A controller chip gives off 7 W through a bare die, and a flat aluminium heat sink is pressed over it by springs. This part fills the space between them.
- Die: 7.6 x 8.1 mm, in the middle of a 12 x 12 mm opening in a stiffener ring 23.6 mm square. Die and ring are level.
- Gap from die to sink when fitted: 0.42 mm. The pins and springs are sized for it, but only this part holds it open.
- Spring force: 25 N in all, centred on the die.
- Temperature drop across the part: at most 10 K.
- The sink must not tip on the small die.
- It is put on the sink first and must stay there while the sink is lowered.
- Host air up to 55 °C; 20,000 a year.

Grease would let the springs bring the sink down onto the die and ring, and a die that stood slightly proud of the ring would then tip it. A soft solid takes up such a difference and holds the gap. I take ceramic-filled silicone sheet, 6 W/mK and 0.5 mm thick, which is squeezed by 0.08 mm. Its own tack holds it to the sink.

Only the die's 61.6 mm² counts for the heat: 7 x 0.00042 / (6 x 0.0000616) = 8 K, inside the 10 K allowed.

The pad is still much larger than the die, 20 mm square. That way it laps the stiffener ring by 4 mm on every side, and the sink is carried on a broad frame instead of rocking on the die. A plain square with 1 mm corners comes straight off a steel-rule die.

The part in CadQuery (millimetres):

```python
"""Thermal pad."""

import cadquery as cq

PAD_W = 20
PAD_R = 1
PAD_T = 0.5

result = (
    cq.Workplane("XY")
    .rect(PAD_W, PAD_W)
    .extrude(PAD_T)
    .edges("|Z")
    .fillet(PAD_R)
)
```
